- Job: half of the end stop of a robot's roll joint. It must give way sideways so that the joint turns 180° both ways before it stops.
- Datum: pivot on a flat housing face, y toward the roll axis, which lies at y = 194 mm and is square to the face.
- Pivot: a Ø20 shoulder screw whose shoulder stands 16.2 above the face.
- Two hardened Ø16 pins at (±34.9, 9.4), 14 high, limit the swing.
- The moving lug is 16 wide and reaches a radius of 172 from the roll axis. At its tip it lies 21 to 32 above the face.
- Up to 60 mm above the face, other turning surfaces reach a radius of 142.
- Peak joint torque: 2,400 N m, either way.
- Indoor dust, no regular greasing. 200 a year.

The lug passes well above the face, so the dog is a flat arm with a post that stands up into its path. The post is 36 mm from the pivot. Swung aside, it meets the lug about 167 from the roll axis, and 2,400 / 0.167 gives 14.4 kN. That acts some 11 mm above the arm. On an 18 mm post it means about 280 MPa, so I use hardened 42CrMo4 with a 2 mm radius at the root.

Arm and post are milled from one block, because a pressed-in post would have only 16 mm of hold. The outline is a 17 mm radius round the pivot and 12 round the post, joined by straight flanks that land on the pins. The nose stays 146 from the roll axis, clear of the turning surfaces.

The arm is 15.9 thick under a 16.2 shoulder, so the screw can be tightened fully without clamping it.

CAD program (build123d, mm):

```python
"""J4 dog. Its post is drawn along x; in place, midway in its swing, it points along the datum's y, toward the roll axis."""

import math
from collections import namedtuple
from build123d import *

Dog = namedtuple("Dog", "tail nose arm thick post height root pivot sunk swing")
J4_DOG = Dog(17, 12, 36, 16, 18, 34, 2, 20, 24, 39)
DOG_SKIM = 0.1  # a dog is milled this much thinner, so that its screw can't clamp it
UP = (Align.CENTER, Align.CENTER, Align.MIN)


def band(circles, inset=0):
    """The face inside a band that runs anticlockwise round circles (x, y, r); a negative r is a hollow."""
    circles = [(Vector(x, y), r - inset) for x, y, r in circles]
    normals = []
    for (a, ra), (b, rb) in zip(circles, circles[1:] + circles[:1]):
        normals.append(math.atan2((b - a).Y, (b - a).X) - math.acos((ra - rb) / (b - a).length))
    on = lambda k, angle: circles[k][0] + Vector(math.cos(angle), math.sin(angle)) * circles[k][1]
    edges = []
    for k, (_, r) in enumerate(circles):
        start, end = normals[k - 1], normals[k]
        turn = (end - start) % math.tau if r > 0 else -((start - end) % math.tau)
        edges += [Edge.make_three_point_arc(on(k, start), on(k, start + turn / 2), on(k, end)), Edge.make_line(on(k, end), on((k + 1) % len(circles), end))]
    return Face(Wire(edges))


def dog_plan(dog):
    """From the pivot to the post, along x."""
    return [(0, 0, dog.tail), (dog.arm, 0, dog.nose)]


dog = J4_DOG

with BuildPart() as part:
    extrude(band(dog_plan(dog)), amount=dog.thick - DOG_SKIM, dir=(0, 0, 1))
    with Locations((dog.arm, 0, 0)):
        Cylinder(dog.post / 2, dog.height, align=UP)
    fillet(part.faces().filter_by(Plane.XY).sort_by(Axis.Z)[1].inner_wires()[0].edges(), dog.root)
    Cylinder(dog.pivot / 2, dog.thick, align=UP, mode=Mode.SUBTRACT)

result = part.part
```
